- This is the upright pivot of a trailing caster; it turns with the fork.
- Datum: the underside of the lower bearing, with heights up along the axis.
- Lower bearing 6804 (20 x 32 x 7) at 0 to 7; upper bearing 6803 (17 x 26 x 5) at 200 to 205. Between them is a bore of 21 mm. The spindle enters from below.
- The fork is a steel tube of 25 mm diameter, its middle 28 mm below the datum, with a vertical 16 mm hole through it.
- The tyre crosses the axis 92 mm below the datum.
- Load on a ridge: 300 N rearward and 375 N upward at the wheel's axle, which is 267 mm below and 55 mm behind the datum.
- Outdoors, muddy. 40 a year.

Bending decides the material. At the datum the ridge gives 300 x 0.267 + 375 x 0.055 = 101 N m, which is 128 MPa in a 20 mm shaft. Where the spindle is 15.9 mm, inside the fork tube, it would be about 243 MPa if the spigot took it all. S355 holds that, and it welds to the fork.

The spindle is turned from both ends, its long journal against the tailstock. A 24 mm collar sits on the fork tube and carries the lower bearing on its upper face. The 15.9 mm spigot goes down through the tube's hole and ends 70 mm below the datum.

The lower seat is 20.01 mm for only 8 mm of length. Above it the shaft drops to 19.9, so the bearing presses on at the very end of the stroke. The upper seat, 16.97 mm, slips into its bearing and is held with retaining compound. A groove at 205 takes the circlip that keeps the fork from dropping out.

CAD program (FreeCAD, mm):

```python
"""Swivel spindle."""

import FreeCAD as App
import Part
from FreeCAD import Vector

FORK_D = 25
FORK_TOP = 422
SWIVEL_Z = 450
SWIVEL_UPPER = 200


def spin(outside, inside=()):
    """Revolves about z the section between two lists of (diameter, z)."""
    back = inside[::-1] or [(0, outside[-1][1]), (0, outside[0][1])]
    points = [Vector(d / 2, 0, z) for d, z in [*outside, *back]]
    face = Part.Face(Part.makePolygon(points + points[:1]))
    return face.revolve(Vector(0, 0, 0), Vector(0, 0, 1), 360)


def groove(d, z0, z1):
    return spin([(d + 10, z0), (d + 10, z1)], [(d, z0), (d, z1)])


SLEEVE_TOP = SWIVEL_UPPER + 5
SPINDLE_SEAT = FORK_TOP + FORK_D / 2 - SWIVEL_Z
SPINDLE_OUTSIDE = [(13.9, -70), (15.9, -69), (15.9, SPINDLE_SEAT), (24, SPINDLE_SEAT), (24, -0.5), (23, 0), (20.01, 0), (20.01, 8), (19.9, 9),
                   (19.9, SWIVEL_UPPER - 12), (16.97, SWIVEL_UPPER - 4), (16.97, SLEEVE_TOP + 3), (16, SLEEVE_TOP + 4)]
SPINDLE_GROOVE = (16.2, SLEEVE_TOP, SLEEVE_TOP + 1.1)  # DIN 471

spindle = spin(SPINDLE_OUTSIDE).cut(groove(*SPINDLE_GROOVE))

result = spindle
Part.show(result)
```
